- Right frame plate of a circuit breaker's spring drive; inner face at x 39. Positions are y/z in mm, y rearward, z up.
- Shaft seats: Ø19 50/118; Ø18 72/282; Ø10 88/163, 152/268, 52/262; Ø8 42/198.
- Cross rods Ø4: 11/250, 22/212, 65/260, 134.3/256.4.
- Pillars M6: 165/80, 130.5/229, 137.5/151.2, 24/160.
- Main shaft Ø20 at 140/196, its arms already welded on at both sides.
- Middle pole's pin, head Ø12: 152.9/162.4. It goes in through the opposite plate.
- Spring bridge, tenon 10 x 24: 198/108.
- Outside: motor M6 67.4/161.7, 104/152, 66/78; pawl Ø8 78/101; spring anchor Ø3 97/92; guard M4 72/218, 72/242; cable bush Ø10 117/150. Inside: anchors Ø3 24/171, 21/233.5; switch M3 33.5/153, 55.5/163; cable tie 86/147.
- Casing face y 176: M6 at x 60, z 146 and 246. Below z 130 it lies at y 211.
- Coil shelf, underside z 300: M4 at x 57, y 72 and 132.
- Loads: spring 0.85 kN; main shaft forward, at most 7 kN in a short circuit.
- 2,000 a year.

Some thirty positions have to agree with each other and with the opposite plate. One flat steel sheet does that best: the laser cuts every hole in one setting, and the bearing seats are reamed in a jig after bending. The Ø18 seat ends only 1 mm below a shelf lug's bend, which pulls it out of round, so it is cut at Ø17 and bored out in the jig. At 2,000 a year no press tool is needed.

The main shaft can't be threaded through a hole, because its arms are already welded on. Its seat is therefore a slot 20.2 mm wide, open to the rear. The contacts push the shaft forward, into the slot's closed end. With 4 mm of sheet the short circuit's 7 kN gives 7,000/(4 x 20) = 88 MPa there.

Four lugs are bent outward from the same sheet. Two, 50 mm wide, meet the casing; two carry the coil shelf. So there are no brackets whose errors would add up. The casing lugs bend when the shaft is thrown forward, and that needs a short-circuit test. Each takes 3.5 kN, 13 mm from the edge of its screw's washer. Even with both ends held square that gives 3,500 x 13/2 = 22,750 Nmm. On a lug 30 mm wide, 30 x 4²/6 = 80 mm³, that is 284 MPa, and DC01 yields at 280 at most. So the sheet is S420MC, which still bends at a radius of 4 mm. If the plate doesn't hold the bend square, the moment rises to 45,500 Nmm, and above 420 x 80 = 33,600 a 30 mm lug stays bent in S420MC too. The lugs are therefore widened toward the main shaft, to 50 mm, which leaves the shaft 5 mm above and below on its way in. 45,500 Nmm on 50 x 4²/6 = 133 mm³ is 341 MPa, under the 420. That counts on the lug's full width, so the short-circuit test must show whether it stays bent. The opposite plate's designer is asked for the same lugs and steel. S420MC can be harder than HRB 80, the limit for common press studs, so the motor's designer is asked for hardened ones, in the same Ø6 holes.

Below the casing's step the plate runs back to y 209 and takes the spring bridge in a closed window. The spring's force thus stays within the plates.

The part in build123d (millimetres):

```python
"""Right mechanism plate, of S420MC sheet."""

import math
from functools import cache
from build123d import *

SIDES = (-1, 1)
ORIGIN = (0, 0)
CASE_FRONT = 176
MECHANISM_SCREWS = [(s * 60, z) for s in SIDES for z in (146, 246)]
CASING_LUGS_Z = [(131, 181), (211, 261)]  # the main shaft goes in between them
EARTH_BOND = (165, 80)
BUSH_SEAT = 19
POLE_ARM = 36
POLE_ARM_END = 9
POLE_ARM_OPEN = -69
PLATE_X, PLATE_T = 39, 4
PLATE_OUT = PLATE_X + PLATE_T
PIN_D = 8
CROSS_ROD_D = 5
ANCHOR_SEAT = 3
FLAG_ANCHOR = (24, 171)
CAM_SHAFT, MAIN_SHAFT, LEVER_PIVOT, LATCH_PIVOT = (50, 118), (140, 196), (88, 163), (152, 268)
TRIP_SHAFT, CLOSE_SHAFT, FLAG_ROD, BUTTON_ROD, STOP_ROD = (72, 282), (52, 262), (42, 198), (11, 250), (22, 212)
SPRING_SEAT, SPRING_BRIDGE_T, SPRING_TENON, TOGGLE_STOP = (193, 108), 10, 24, (130.5, 229)
LATCH_BELLY = ((-44, -3), (12, -15))
PADDLE_SEAT = 4.5
LATCH_OVERRUN = 0.4  # gap between the latched trip latch and the cross rod that stops it
HALF_SHAFT_JOURNAL = 10
BEARING_SEAT = 18
SHELF_Z = 300
SHELF_SCREWS = [(s * 57, y) for s in SIDES for y in (72, 132)]
CLOSING_PADDLE_TAIL = 13
FLAG_ROD_JOURNAL = 8
PAWL_PIVOT = (28, -17)
PAWL_ANCHOR = (47, -26)
HOLDING_PAWL_AT = 0
HANDLE_LUG = 47
HANDLE_SWING = 56
GUARD_SCREWS = [(72, 218), (72, 242)]
PIVOT_JOURNAL = 10
BUFFER_D = 20
BUTTON_ANCHOR = (21, 233.5)
LIMIT_SCREWS = [(33.5, 153), (55.5, 163)]
PLATE_TIE, CABLE_BUSH, CABLE_BUSH_SEAT = (86, 147), (117, 150), 10


def polar(about, radius, angle):
    return about[0] + radius * math.cos(math.radians(angle)), about[1] + radius * math.sin(math.radians(angle))


def bearing(start, end):
    return math.degrees(math.atan2(end[1] - start[1], end[0] - start[0]))


def carried(pivot, point, angle=0):
    """Where a lever's point lies when the lever sits on pivot, turned by angle."""
    return polar(pivot, math.hypot(*point), bearing(ORIGIN, point) + angle)


def toward(start, end, distance):
    return polar(start, distance, bearing(start, end))


ARM_PIN = polar(MAIN_SHAFT, POLE_ARM, POLE_ARM_OPEN)
OPEN_STOP = polar(ARM_PIN, POLE_ARM_END + BUFFER_D / 2, POLE_ARM_OPEN - 75)
LATCH_STOP = polar(carried(LATCH_PIVOT, toward(*LATCH_BELLY, 27.5)), CROSS_ROD_D / 2 + LATCH_OVERRUN, bearing(*LATCH_BELLY) - 90)
PADDLE_STOP = carried(CLOSE_SHAFT, (CLOSING_PADDLE_TAIL, CROSS_ROD_D / 2 - PADDLE_SEAT))
CROSS_RODS = [BUTTON_ROD, STOP_ROD, LATCH_STOP, PADDLE_STOP]
PILLARS = [EARTH_BOND, TOGGLE_STOP, OPEN_STOP, (24, 160)]
MOTOR_POSTS = [polar(CAM_SHAFT, HANDLE_LUG, HANDLE_SWING + 12.3), (104, 152), (66, 78)]
PLATE_SEATS = [(BUSH_SEAT, [CAM_SHAFT]), (BEARING_SEAT, [TRIP_SHAFT]), (PIVOT_JOURNAL, [LEVER_PIVOT, LATCH_PIVOT]), (HALF_SHAFT_JOURNAL, [CLOSE_SHAFT]),
               (FLAG_ROD_JOURNAL, [FLAG_ROD]), (4, CROSS_RODS)]
PLATE_ANCHORS = [carried(CAM_SHAFT, PAWL_ANCHOR, HOLDING_PAWL_AT), FLAG_ANCHOR, BUTTON_ANCHOR]


def outline(*corners):
    """A polygon of corners (u, v), or (u, v, radius) where they are rounded."""
    if sum(a[0] * b[1] - b[0] * a[1] for a, b in zip(corners, corners[1:] + corners[:1])) < 0:
        corners = corners[::-1]
    runs = []
    for before, corner, after in zip(corners[-1:] + corners[:-1], corners, corners[1:] + corners[:1]):
        tip, radius = Vector(corner[:2]), corner[2] if len(corner) > 2 else 0
        if radius:
            a, b = (Vector(before[:2]) - tip).normalized(), (Vector(after[:2]) - tip).normalized()
            half = math.acos(a.dot(b)) / 2
            leg = radius / math.tan(half)
            runs.append((tip + a * leg, tip + (a + b).normalized() * (radius / math.sin(half) - radius), tip + b * leg))
        else:
            runs.append((tip,))
    with BuildSketch(mode=Mode.PRIVATE) as sketch:
        with BuildLine():
            for run, following in zip(runs, runs[1:] + runs[:1]):
                if len(run) == 3:
                    ThreePointArc(*run)
                if (following[0] - run[-1]).length > 1e-6:
                    Line(run[-1], following[0])
        make_face()
    return sketch.sketch


def rect(u0, u1, v0, v1, radius=0):
    return outline((u0, v0, radius), (u1, v0, radius), (u1, v1, radius), (u0, v1, radius))


def repeated(shape, places):
    with BuildSketch(mode=Mode.PRIVATE) as sketch:
        with Locations(*places):
            add(shape)
    return sketch.sketch


def rects(width, height, places, radius=0):
    return repeated(rect(-width / 2, width / 2, -height / 2, height / 2, radius), places)


def discs(diameter, places=(ORIGIN,)):
    with BuildSketch(mode=Mode.PRIVATE) as sketch:
        with Locations(*places):
            Circle(diameter / 2)
    return sketch.sketch


def lobes(*circles):
    """The outline drawn tight round circles (centre, radius), listed anticlockwise; a negative radius is a hollow."""
    tangents = []
    for (a, ra), (b, rb) in zip(circles, circles[1:] + circles[:1]):
        tangents.append(bearing(a, b) - math.degrees(math.acos((ra - rb) / math.dist(a, b))))
    with BuildSketch(mode=Mode.PRIVATE) as sketch:
        with BuildLine():
            for i, (centre, radius) in enumerate(circles):
                start, end = tangents[i - 1], tangents[i]
                sweep = (end - start) % 360 - 360 * (radius < 0)
                ThreePointArc(*(polar(centre, radius, start + sweep * k / 2) for k in range(3)))
                Line(polar(centre, radius, end), polar(*circles[(i + 1) % len(circles)], end))
        make_face()
    return sketch.sketch


def slot(start, end, width):
    return lobes((start, width / 2), (end, width / 2))


def folded(thickness, radius, *path):
    """The section of a sheet whose middle follows path, bent with that inner radius."""
    left, right = [], []
    for i, point in enumerate(path):
        into = bearing(path[i - 1], point) if i else bearing(point, path[1])
        out = bearing(point, path[i + 1]) if i + 1 < len(path) else into
        turn = (out - into + 180) % 360 - 180
        reach = thickness / 2 / math.cos(math.radians(turn / 2))
        radii = (radius, radius + thickness) if turn > 0 else (radius + thickness, radius) if turn < 0 else (0, 0)
        left.append((*polar(point, reach, into + turn / 2 + 90), radii[0]))
        right.append((*polar(point, reach, into + turn / 2 - 90), radii[1]))
    return outline(*right, *left[::-1])


def pad(axis, start, end, sketch, draft=0, mode=Mode.ADD):
    """Extrudes the sketch from start to end along the axis; with draft it narrows on the way."""
    plane, sign = {"x": (Plane.YZ, 1), "y": (Plane.XZ, -1), "z": (Plane.XY, 1)}[axis]
    faces = [face if face.normal_at().Z > 0 else -face for face in sketch.faces()]
    prism = extrude(faces, abs(end - start), taper=draft, mode=Mode.PRIVATE)
    if (end - start) * sign < 0:
        prism = prism.mirror(Plane.XY)
    add(prism.moved(plane.offset(start * sign).location), mode=mode)


def pocket(axis, start, end, sketch, draft=0):
    pad(axis, start, end, sketch, draft, Mode.SUBTRACT)


def bore(axis, start, end, diameter, places=(ORIGIN,), draft=0):
    pocket(axis, start, end, discs(diameter, places), draft)


@cache
def mechanism_plate():
    middle, flange, shelf = PLATE_X + PLATE_T / 2, CASE_FRONT - PLATE_T / 2, SHELF_Z - PLATE_T / 2
    with BuildPart() as piece:
        through = ("x", PLATE_X, PLATE_OUT)
        pad(*through, outline((15, 78, 4), (54, 78, 2), (59, 75, 2), (59, 68, 2), (180, 68, 10), (209, 82, 4), (209, 127, 4), (165, 127, 3), (165, 289, 4), (44, 289, 6),
                              (20, 260, 4), (5.5, 257, 3), (5.5, 249, 3), (9, 242, 2), (15, 240, 2)))
        for z0, z1 in CASING_LUGS_Z:
            pad("z", z0, z1, folded(PLATE_T, PLATE_T, (middle, 164), (middle, flange), (76, flange)))
        for (_, y), half in zip(SHELF_SCREWS[2:], (14, 9)):
            pad("y", y - half, y + half, folded(PLATE_T, PLATE_T, (middle, 288.5), (middle, shelf), (65, shelf)))
        bore("y", 165, CASE_FRONT, 6.6, MECHANISM_SCREWS[2:])
        bore("z", 290, SHELF_Z, 4, SHELF_SCREWS[2:])
        pocket(*through, slot(MAIN_SHAFT, (180, MAIN_SHAFT[1]), 20.2))  # the poles press the shaft into the end of this slot
        pocket(*through, rects(SPRING_BRIDGE_T + 0.2, SPRING_TENON + 0.2, [(SPRING_SEAT[0] + SPRING_BRIDGE_T / 2 - 0.1, SPRING_SEAT[1])]))
        for diameter, places in (*PLATE_SEATS, (6.4, PILLARS), (13, [ARM_PIN])):  # the last matches the opposite plate, where the middle pole's pin goes in
            bore(*through, diameter, places)
    return piece.part


@cache
def make_right_mechanism_plate():
    with BuildPart() as piece:
        add(mechanism_plate())
        for diameter, places in ((6, MOTOR_POSTS), (PIN_D, [carried(CAM_SHAFT, PAWL_PIVOT, HOLDING_PAWL_AT)]),
                                 (ANCHOR_SEAT, PLATE_ANCHORS), (3, LIMIT_SCREWS), (4, GUARD_SCREWS), (CABLE_BUSH_SEAT, [CABLE_BUSH])):
            bore("x", PLATE_X, PLATE_OUT, diameter, places)
        pocket("x", PLATE_X, PLATE_OUT, rects(6, 4, [(PLATE_TIE[0], PLATE_TIE[1] + s * 4) for s in SIDES], 1))  # bridge for a cable tie
    return piece.part


result = make_right_mechanism_plate()
```
